The shaft of a 3,000 rpm servo motor carries the rotor and delivers up to 108 N m, reversing, with 1,570 N across the middle of its output end and 460 N along it. Positions run rearward from the mounting face. The output end is 38 k6, its tip at -80 mm, with a 10 x 8 x 60 key and an M12 centre thread; hubs up to 65 mm long must stop before the flange's face at -4 mm. A 40 mm bearing sits from 6 to 24 mm with room for a 40 mm lip seal ahead of it, the rotor core and plates (50 mm bore) from 33 to 248 mm, a 30 mm bearing from 257 to 276 mm with a circlip behind, and a 12 mm encoder hub up to 296 mm with an M5 screw. 2,000 a year.

All neighbours but the key sit on round seats, so the shaft is turned from tempered 42CrMo4 bar and ground between centres. Stress is low: counting only the 32.9 mm circle below the keyway, 108 N m gives 15 MPa. The tempered steel serves the key's flanks, which take reversing blows.

The end is 38.01 mm and stops at a square shoulder at -6 mm. Hubs therefore halt 2 mm ahead of the flange on a 74 mm seat. The 40.015 mm journal starts right there with a gentle lead-in, so it also reaches under the lip seal. The tempered steel alone is too soft for that seal: at 3,000 rpm the lip rubs at 6.3 m/s, which calls for about 55 HRC, and the steel has some 30. Before grinding, the journal is therefore induction-hardened to 55 HRC from -5 to 5 mm, to a depth of 1 mm. Grinding then trues what the heat has moved.

A 56 mm collar, 5 mm long, stops the rotor's front plate. The core seat is 50.05 mm, for a press fit. Behind it come a 38 mm shoulder, the 30.015 mm journal with its circlip groove, and an 11.98 mm stub. Both threaded ends have 60 degree centres for grinding.

CAD program (CadQuery, mm):

```python
"""Shaft."""

import math
import cadquery as cq

LEAD_IN = 0.5
STACK_FROM = 39
CORE_BORE = 50
CORE_PRESS = 0.05
END_PLATE_THICK = 6
SHAFT_D = 38.01
SHAFT_OUT = 80
SHAFT_STEP = -6  # hubs stop on this square shoulder, 2 ahead of the flange's hub; their seat is 74 long
JOURNAL_LEAD_IN = (0.25, 1)  # for bearing and lip seal: deep, long
SHAFT_CHAMFER = 1.2
END_THREAD = dict(d=12, deep=28, drill=10.2, drilled=36)  # depths
END_SINK_D = 18
KEY_WIDE = 10
KEY_HIGH = 8
KEY_LONG = 60
KEYWAY_WIDE = 9.98
KEYWAY_DEEP = 5.1
KEY_MIDDLE = -44
FRONT_BEARING = dict(bore=40, outside=80, wide=18, land=52.6, rim=69.8)  # 6208-2Z
FRONT_BEARING_AT = 6
REAR_BEARING = dict(bore=30, outside=72, wide=19, land=44.6, rim=61.9)  # 6306-2Z
REAR_BEARING_AT = 257
JOURNAL_PRESS = 0.015  # m5
FRONT_SHOULDER_D = 48
REAR_SHOULDER_D = 38
COLLAR_D = 56
COLLAR_LONG = 5
CIRCLIP_GROOVE_D = 28.6  # DIN 471
CIRCLIP_THICK = 1.5  # DIN 471
CIRCLIP_GROOVE_WIDE = 1.6  # DIN 471
JOURNAL_END = 280.5
STUB_D = 12
STUB_PLAY = 0.02
STUB_END = 296
STUB_THREAD = dict(d=5, deep=12, drill=4.2, drilled=15)
STUB_SINK_D = 7
FRONT_SHOULDER_AT = FRONT_BEARING_AT + FRONT_BEARING["wide"]
REAR_SEAT_AT = REAR_BEARING_AT + REAR_BEARING["wide"]
COLLAR_AT = STACK_FROM - END_PLATE_THICK
CORE_SEAT_END = 251


def tan(degrees):
    return math.tan(math.radians(degrees))


def revolved(points):
    """A piece with corners (radius, z), revolved about z."""
    return cq.Workplane("XZ").polyline(points).close().revolve(360, (0, 0), (0, 1))


def blind_hole(d, deep, drill, drilled, sink):
    """A thread from z = 0 downward, with a 60 degree countersink, and the drilled hole and its point under it."""
    return revolved([(0, 0), (sink / 2, 0), (d / 2, -(sink - d) / 2 / tan(30)), (d / 2, -deep), (drill / 2, -deep),
                     (drill / 2, -drilled), (0, -drilled - drill / 2 * tan(20))])


def shaft_contours():
    """From the drive end and from the encoder end, each as far as the collar."""
    end, front, rear = SHAFT_D / 2, (FRONT_BEARING["bore"] + JOURNAL_PRESS) / 2, (REAR_BEARING["bore"] + JOURNAL_PRESS) / 2
    seat, stub, collar = (CORE_BORE + CORE_PRESS) / 2, (STUB_D - STUB_PLAY) / 2, COLLAR_D / 2
    drive_end = [(end - SHAFT_CHAMFER, -SHAFT_OUT), (end, SHAFT_CHAMFER - SHAFT_OUT), (end, SHAFT_STEP),
                 (front - JOURNAL_LEAD_IN[0], SHAFT_STEP), (front, SHAFT_STEP + JOURNAL_LEAD_IN[1]),
                 (front, FRONT_SHOULDER_AT), (FRONT_SHOULDER_D / 2, FRONT_SHOULDER_AT), (FRONT_SHOULDER_D / 2, COLLAR_AT - COLLAR_LONG),
                 (collar - LEAD_IN, COLLAR_AT - COLLAR_LONG), (collar, COLLAR_AT - COLLAR_LONG + LEAD_IN)]
    encoder_end = [(stub - LEAD_IN, STUB_END), (stub, STUB_END - LEAD_IN), (stub, JOURNAL_END), (rear - LEAD_IN, JOURNAL_END),
                   (rear, JOURNAL_END - 1), (rear, REAR_BEARING_AT), (REAR_SHOULDER_D / 2, REAR_BEARING_AT), (REAR_SHOULDER_D / 2, CORE_SEAT_END),
                   (seat - LEAD_IN, CORE_SEAT_END), (seat, CORE_SEAT_END - 1.5), (seat, COLLAR_AT), (collar, COLLAR_AT)]
    return drive_end, encoder_end


# The lip seal's track, z = -5 to 5, is induction-hardened to 55 HRC, 1 deep, before grinding
drive_end, encoder_end = shaft_contours()
shaft = revolved([(0, -SHAFT_OUT), *drive_end, *encoder_end[::-1], (0, STUB_END)])

circlip_groove = (
    cq.Workplane("XY", origin=(0, 0, REAR_SEAT_AT + CIRCLIP_THICK))
    .circle(REAR_BEARING["bore"])
    .circle(CIRCLIP_GROOVE_D / 2)
    .extrude(-CIRCLIP_GROOVE_WIDE)
)
end_hole = blind_hole(**END_THREAD, sink=END_SINK_D).rotate((0, 0, 0), (1, 0, 0), 180).translate((0, 0, -SHAFT_OUT))
stub_hole = blind_hole(**STUB_THREAD, sink=STUB_SINK_D).translate((0, 0, STUB_END))
keyway = (
    cq.Workplane(cq.Plane((0, SHAFT_D / 2 - KEYWAY_DEEP, KEY_MIDDLE), xDir=(0, 0, 1), normal=(0, 1, 0)))
    .slot2D(KEY_LONG - KEY_WIDE + KEYWAY_WIDE, KEYWAY_WIDE)
    .extrude(KEY_HIGH)
)

result = shaft.cut(circlip_groove).cut(end_hole).cut(stub_hole).cut(keyway)
```
